The output shaft of a quarter-turn valve actuator passes 180 Nm from a yoke to the valve stem. Datum: bore axis at Z 0, Z up, mm.

- Stem: 17 square, set at 0 or 45°, reaching up to Z -27 from the valve face at Z -46.
- Housing bore 36 from Z -46 to -38, sealed by an O-ring 32.5 x 2.
- Lower bearing: bore 30, Z -39.5 to -32.
- Loose sleeve: bore 23.1, Z -21 to -8.2; it needs a shoulder beneath.
- Yoke: Z ±8, bore 23.12 with flats 20.32 across, cross-pinned on diameter 8, parallel to the flats. With the valve open, the pin lies 43° anticlockwise from the cylinder's axis, seen from above.
- Upper bearing: bore 20.1, up to Z 37, then an O-ring 20 x 2.
- Washer top at Z 42, held by a 20 mm circlip against 590 N downward.
- Top end: VDI/VDE 3845, at Z 70, slot along the cylinder when open.
- Splashed; 8,000 a year.

The diameters fall from the valve end upward, so the shaft is turned from bar and everything above the collar slides on from the top. Stainless 303 cuts freely and resists splashing; cold-drawn bar gives a yield of 345 MPa.

The socket is two 17 mm squares, 45° apart and 19 mm deep, broached one after the other over an 18.25 mm pilot. The pilot runs 3 mm deeper, as room for chips. The 29.75 mm journal leaves 2.9 mm of wall outside the socket's corners.

The yoke's seat is 22.96 mm across: 180,000 / 2,377 = 76 MPa in shear below the yoke. Two flats, 20.2 mm across, clock the yoke, and it rests on their ends. If the pin alone carries the torque, the cross hole's mouths bear 255 MPa, which is the hardest-worked spot.

A 25.5 mm shoulder carries the sleeve. The top has flats 12 mm across, a 4 mm slot and an M6 thread for the switch box.

The part in FreeCAD (millimetres):

```python
"""Shaft."""

import FreeCAD as App
import Part
from FreeCAD import Vector
from math import radians, tan

M6 = (6, 1, 5)
DRILL_POINT = 140
EDGE, SMALL_EDGE = 0.5, 0.3  # edge breaks and lead-ins
SWING = 90
CANT = 2  # the swing leans toward shut, where the valve needs most torque and friction takes most
SIDE = 80
PAD_HEIGHT = 6  # the housing's pad for the valve
TOP, FLANGE = SIDE / 2, -SIDE / 2 - PAD_HEIGHT
COLLAR_SEAT = 36
SHAFT, SHAFT_PLAY, SHAFT_TIP = 20, 0.04, TOP + 30  # height of VDI/VDE 3845
TIP, TIP_FLATS, TIP_LENGTH, TIP_TAPER = 18, 12, 13, 2
TIP_SLOT, TIP_THREAD, TIP_DRILL = 4, 12, 15  # 4 x 4 slot and M6 of VDI/VDE 3845
SHAFT_FOOT = FLANGE + 0.5
COLLAR, COLLAR_TOP = COLLAR_SEAT - 0.5, -39.8
JOURNAL, JOURNAL_PLAY, JOURNAL_TOP = 30, 0.25, -26  # the play covers the moulded support's scatter
SHOULDER, SHOULDER_TOP, ROOT_R = 25.5, -21, 0.8  # the shaft roller stands on it
HUB, HUB_FLATS, HUB_TOP = 23, 20.2, 7.5  # the yoke's seat: two flats clock the yoke, and it lies on their ends
SOCKET, SOCKET_DEPTH = 17, 19  # double square of ISO 5211
SOCKET_PILOT, SOCKET_DRILL, SOCKET_POINT, SOCKET_CHAMFER = 18.25, 22, 118, 0.7
LOWER_RING_Z = -42.4
LOWER_GROOVE = 32.8
LOWER_GROOVE_WIDTH = 2.7
CROSS_PIN = 8
OUTER_RING_THICK = 1
WASHER_THICK = 1
CLIP_GROOVE = 19
CLIP_GROOVE_WIDTH = 1.3
CLIP_THICK = 1.2
CLIP_Z = TOP + OUTER_RING_THICK + WASHER_THICK
YOKE_THICK = 16
YOKE_ANGLE = 90 + SWING / 2 - CANT  # of its slots to the bore, with the valve open
CROSS_ANGLE = YOKE_ANGLE - 90  # the cross hole is square to the slots, so the yoke is right either way up

ORIGIN, X, Y, Z = Vector(0, 0, 0), Vector(1, 0, 0), Vector(0, 1, 0), Vector(0, 0, 1)


def slope(angle):
    return tan(radians(angle))


def turned(points):
    """The solid turned about Z from a closed outline of radii and heights."""
    outline = Part.makePolygon([Vector(r, 0, z) for r, z in points + points[:1]])
    return Part.Face(outline).revolve(ORIGIN, Z, 360)


def tapped_hole(thread, depth, drilled):
    """A chamfered thread at its major diameter, with the tap drill's hole and point below it."""
    major, core = thread[0] / 2, thread[2] / 2
    point = core / slope(DRILL_POINT / 2)
    return turned([(0, 0), (major + SMALL_EDGE, 0), (major, -SMALL_EDGE), (major, -depth), (core, -depth), (core, -drilled), (0, -drilled - point)])


def cross_hole(across, angle):
    """The spring pins' hole, countersunk at both ends, which runs at that angle to X."""
    r, end = CROSS_PIN / 2, across / 2
    hole = turned([(0, -end), (r + EDGE, -end), (r, -end + EDGE), (r, end - EDGE), (r + EDGE, end), (0, end)])
    return hole.rotated(ORIGIN, Y, 90).rotated(ORIGIN, Z, angle)


def shaft_outline():
    """Radius and height of the turned shaft, from its foot to its tip, without the grooves."""
    collar, journal, hub, stem, tip = COLLAR / 2, (JOURNAL - JOURNAL_PLAY) / 2, (HUB - SHAFT_PLAY) / 2, (SHAFT - SHAFT_PLAY) / 2, TIP / 2
    neck, shoulder = SHAFT_TIP - TIP_LENGTH, SHOULDER / 2
    return [
        (collar - EDGE, SHAFT_FOOT), (collar, SHAFT_FOOT + EDGE), (collar, COLLAR_TOP), (journal, COLLAR_TOP), (journal, JOURNAL_TOP),
        (shoulder, JOURNAL_TOP + journal - shoulder), (shoulder, SHOULDER_TOP), (hub, SHOULDER_TOP), (hub, HUB_TOP - hub + stem), (stem, HUB_TOP),
        (stem, neck - TIP_TAPER), (tip, neck), (tip, SHAFT_TIP - EDGE), (tip - EDGE, SHAFT_TIP),
    ]


SHAFT_GROOVES = {
    "lower O-ring": (LOWER_GROOVE, LOWER_RING_Z - LOWER_GROOVE_WIDTH / 2, LOWER_GROOVE_WIDTH),
    "circlip": (CLIP_GROOVE, CLIP_Z + CLIP_THICK + 0.05 - CLIP_GROOVE_WIDTH, CLIP_GROOVE_WIDTH),
}

shaft = turned([(0, SHAFT_FOOT)] + shaft_outline() + [(0, SHAFT_TIP)])
root_edges = [
    e for e in shaft.Edges
    if isinstance(e.Curve, Part.Circle) and abs(e.Curve.Center.z - SHOULDER_TOP) < 1e-6 and e.Curve.Radius < HUB / 2
]
shaft = shaft.makeFillet(ROOT_R, root_edges)
for root, low, width in SHAFT_GROOVES.values():
    inner, outer = root / 2, root / 2 + SHAFT
    shaft = shaft.cut(turned([(inner, low), (outer, low), (outer, low + width), (inner, low + width)]))

# Flats, slot and thread for a switch box or positioner
flat = Part.makeBox(2 * SHAFT, SHAFT, TIP_LENGTH, Vector(-SHAFT, TIP_FLATS / 2, SHAFT_TIP - TIP_LENGTH))
side = EDGE * 2**0.5
edge_break = Part.makeBox(2 * SHAFT, side, side, Vector(-SHAFT, -side / 2, -side / 2))
edge_break = edge_break.rotated(ORIGIN, X, 45).translated(Vector(0, TIP_FLATS / 2, SHAFT_TIP))
for turn in (0, 180):
    shaft = shaft.cut(flat.rotated(ORIGIN, Z, turn))
    shaft = shaft.cut(edge_break.rotated(ORIGIN, Z, turn))
shaft = shaft.cut(Part.makeBox(2 * SHAFT, TIP_SLOT, 2 * TIP_SLOT, Vector(-SHAFT, -TIP_SLOT / 2, SHAFT_TIP - TIP_SLOT)))
shaft = shaft.cut(tapped_hole(M6, TIP_THREAD, TIP_DRILL).translated(Vector(0, 0, SHAFT_TIP)))

# Socket for the valve's stem: two squares, broached one after the other; the chips of each are drilled out of the room below
r = SOCKET_PILOT / 2
pilot = [(0, 0), (r + SOCKET_CHAMFER, 0), (r, SOCKET_CHAMFER), (r, SOCKET_DRILL), (0, SOCKET_DRILL + r / slope(SOCKET_POINT / 2))]
shaft = shaft.cut(turned([(x, SHAFT_FOOT + z) for x, z in pilot]))
square = Part.makeBox(SOCKET, SOCKET, SOCKET_DEPTH, Vector(-SOCKET / 2, -SOCKET / 2, SHAFT_FOOT))
for turn in (0, 45):
    shaft = shaft.cut(square.rotated(ORIGIN, Z, turn))

# Flats for the yoke, and the cross hole for the spring pins
yoke_flat = Part.makeBox(HUB, HUB, YOKE_THICK, Vector(HUB_FLATS / 2, -HUB / 2, -YOKE_THICK / 2))
for turn in (0, 180):
    shaft = shaft.cut(yoke_flat.rotated(ORIGIN, Z, YOKE_ANGLE + turn))
shaft = shaft.cut(cross_hole(HUB, CROSS_ANGLE))

result = shaft.removeSplitter()
Part.show(result)
```
